To turn a welding torch, a small shaft carries the drive through the hollow reducer of a robot's wrist, from one belt to another.

Positions along the shaft, from the middle of the first pulley:
- First pulley: 8 mm bore, 7 mm wide, at 0, with an M3 set screw.
- First bearing: 8 × 16 × 5, from 5.5 to 10.5. Its outer ring slides against a spring washer of 12.8 mm bore, behind which the housing has a 13 mm hole, up to 14.5.
- Second bearing: 8 × 19 × 6, from 47.5 to 53.5. Its outer ring is fixed in the reducer's bore.
- Second pulley: 8 mm bore, 12 mm wide over its flanges, at 61.5, with an M3 set screw.
- The reducer's bore between the bearings is 19 mm and turns at another speed.
- Torque 0.48 N m, 1.44 N m at peak; belt load up to 170 N per pulley; 5,300 rpm.
- 400 a year.

Pulleys and bearings all have 8 mm bores, so the shaft is 8 mm at both ends and 72 mm long. Between the bearings it thickens to 10 mm. The two shoulders locate the inner rings, and 1.4 mm stays free to the spring washer, 4.5 mm to the reducer's bore.

The second pulley loads it most, 11 mm from the middle of its bearing: 170 × 11 / 50.3 = 37 MPa. That is low for 42CrMo4.

Both inner rings turn with the belt load fixed in direction, so they must be tight or they would creep. The journals are ground to 8.004 mm for a light press. The first bearing's outer ring slides, so the shaft is held lengthwise at one end only.

It is turned from bright bar. Flats 0.5 mm deep at each end take the set screws, so that the torque doesn't rest on a screw point against a round shaft, and a burr can't jam the pulley.

The model, in build123d:

```python
"""Through shaft, along z. The middle of the first pulley is at z = 35.5."""

import math
from build123d import *

FOREARM_LENGTH = 850  # along axis 4 to the wrist centre
LEAD_IN = 0.5


def ring(circle, count, start=0):
    return [(circle / 2 * math.cos(math.radians(start + k * 360 / count)), circle / 2 * math.sin(math.radians(start + k * 360 / count))) for k in range(count)]


def grid(width, height, u=0, v=0):
    return [(u + i * width / 2, v + j * height / 2) for i, j in ((-1, -1), (1, -1), (1, 1), (-1, 1))]


class Sizes:
    """The named sizes of a unit that comes in several sizes."""

    def __init__(self, **sizes):
        self.__dict__.update(sizes)


WAVE_17 = Sizes(body=62, back=12, flange_d=80, flange=6, bolts=ring(71, 8, 22.5), screw=3, out_d=52, out=18, out_bolts=ring(42, 8, 22.5), out_screw=3, out_tap=8,
                shaft=24, bore=19, input_d=24, input=23, input_bolts=[], pilot=30, dowel=3, dowel_l=8, dowel_spot=(21, 0))
MOTOR_PLATE_T, PULLEY_HUB, PULLEY_FACE, FLAT_DEPTH = 5, 7, 10, 0.5
BELT_RISE = MOTOR_PLATE_T + 1 + PULLEY_HUB + 1 + PULLEY_FACE / 2  # from a motor's flange to the middle of its belt
J5_SEAT = Plane((-FOREARM_LENGTH, 66, 0), x_dir=(1, 0, 0), z_dir=(0, -1, 0))
J6_MOTOR_Y = 78
WRIST_SPLIT = 41
SHAFT_D = 8
BEARING_688 = (8, 16, 5)
BEARING_698 = (8, 19, 6)
TIGHT_JOURNAL = 8.004


def outline(corners):
    """A face through corners (u, v, radius)."""
    edges, ends = [], []
    for (a, b, c) in zip(corners[-1:] + corners[:-1], corners, corners[1:] + corners[:1]):
        p, radius = Vector(*b[:2]), b[2]
        back, on = (Vector(*a[:2]) - p).normalized(), (Vector(*c[:2]) - p).normalized()
        half = math.radians(back.get_angle(on)) / 2
        ends.append((p + back * radius / math.tan(half), p + on * radius / math.tan(half), p + (back + on).normalized() * (radius / math.sin(half) - radius)))
    for (start, end, middle), following in zip(ends, ends[1:] + ends[:1]):
        if (start - end).length > 1e-6:
            edges.append(Edge.make_three_point_arc(start, middle, end))
        if (following[0] - end).length > 1e-6:
            edges.append(Edge.make_line(end, following[0]))
    return Face(Wire(edges))


def box(width, height, radius, u=0, v=0):
    return [(*corner, radius) for corner in grid(width, height, u, v)]


def prism(plane, corners, z0, z1):
    return Solid.extrude(plane.offset(z0) * outline(corners), plane.z_dir * (z1 - z0))


def turned(profile, plane=Plane.XY):
    """The solid of a profile (r, z) or (r, z, corner radius) about the plane's normal."""
    face = Plane.XZ * outline([(*p, 0)[:3] for p in profile])
    return plane * Solid.revolve(face, 360, Axis.Z)


def cut(*solids):
    add(list(solids), mode=Mode.SUBTRACT)


SHORT_BELT_Y = 35.5
SHORT_FACE = 7
J6_BELT_Y = J6_MOTOR_Y + BELT_RISE
INPUT_END = J5_SEAT.origin.Y + WAVE_17.input
THROUGH_ENDS, THROUGH_COLLAR = (SHORT_BELT_Y - SHORT_FACE / 2 - 1, J6_BELT_Y + PULLEY_FACE / 2 + 1), (WRIST_SPLIT + BEARING_688[2], INPUT_END - BEARING_698[2])
THROUGH_FLATS = [(THROUGH_ENDS[0], THROUGH_ENDS[0] + 9), (THROUGH_ENDS[1] - 10, THROUGH_ENDS[1])]
THROUGH_JOURNALS = (TIGHT_JOURNAL, TIGHT_JOURNAL)


def shaft_profile(ends, collar, journals):
    (low, high), (a, b) = ends, (d / 2 for d in journals)
    return [(0, low), (a - LEAD_IN, low), (a, low + LEAD_IN), (a, collar[0]), (SHAFT_D / 2 + 1, collar[0]), (SHAFT_D / 2 + 1, collar[1]), (b, collar[1]), (b, high - LEAD_IN), (b - LEAD_IN, high), (0, high)]


def flats(radius, spans):
    cut(*[prism(Plane.XY, box(4, 2 * radius, 0, radius - FLAT_DEPTH + 2), *span) for span in spans])


with BuildPart() as shaft:
    add(turned(shaft_profile(THROUGH_ENDS, THROUGH_COLLAR, THROUGH_JOURNALS)))
    flats(SHAFT_D / 2, THROUGH_FLATS)

result = shaft.part
```
